Inside a drone motor, two 686 bearings (6 × 13 × 5 mm) sit against a 10 mm long shoulder in the housing, whose bore is 11.5 mm. A part is needed that keeps their inner rings the same 10 mm apart. The inner rings are 8.2 mm outside, and the outer rings' shields begin at 8.6 mm. The 5.99 mm shaft, with a 0.3 mm chamfer on its end, is pushed through by hand after both bearings are in, so the part must already be near the centre. It turns with the shaft at up to 9,600 rpm. The axial load is a light preload; allow 51 N. With four motors per aircraft, 1,600 are needed a year.

Length is the one dimension that matters: 10 mm, equal to the housing's shoulder, so that clamping the inner rings doesn't load the balls sideways. The sleeve is turned from 6061-T6 bar. An outside of 8 mm stays on the inner rings and clear of the outer ones. Even 51 N gives only about 3 MPa on its end faces.

The bore is 6.1 mm, loose on the shaft. Left to itself, the sleeve would drop out of line before the shaft arrives. A collar 11 mm in diameter and 2 mm wide at mid-length holds it within 0.25 mm of the centre, and 0.3 mm chamfers at the bore's mouths catch the shaft's end. Once the shaft is in, the collar turns about 0.2 mm clear of the housing.

The model, in CadQuery:

```python
"""Bearing spacer. Between the bearings' inner rings. Its collar centres it in the housing until the shaft is in."""

import cadquery as cq

STATOR_Z = 9
STATOR_H = 14
STATOR_TOP = STATOR_Z + STATOR_H
BEARING_W = 5
BEARING_Z = (3, STATOR_TOP - BEARING_W)
BEARING_GAP = BEARING_Z[1] - BEARING_Z[0] - BEARING_W
BEARING_SPACER_D, BEARING_SPACER_BORE, BEARING_SPACER_COLLAR, BEARING_SPACER_MOUTH = 8, 6.1, (11, 2), 0.3

collar_d, collar_w = BEARING_SPACER_COLLAR
collar = cq.Workplane("XY", origin=(0, 0, BEARING_GAP / 2)).cylinder(collar_w, collar_d / 2)

result = (
    cq.Workplane("XY")
    .circle(BEARING_SPACER_D / 2)
    .extrude(BEARING_GAP)
    .union(collar)
    .faces(">Z")
    .workplane(origin=(0, 0, BEARING_GAP))
    .hole(BEARING_SPACER_BORE)
    .edges("%CIRCLE")
    .edges(cq.selectors.RadiusNthSelector(0))
    .chamfer(BEARING_SPACER_MOUTH)
)
```
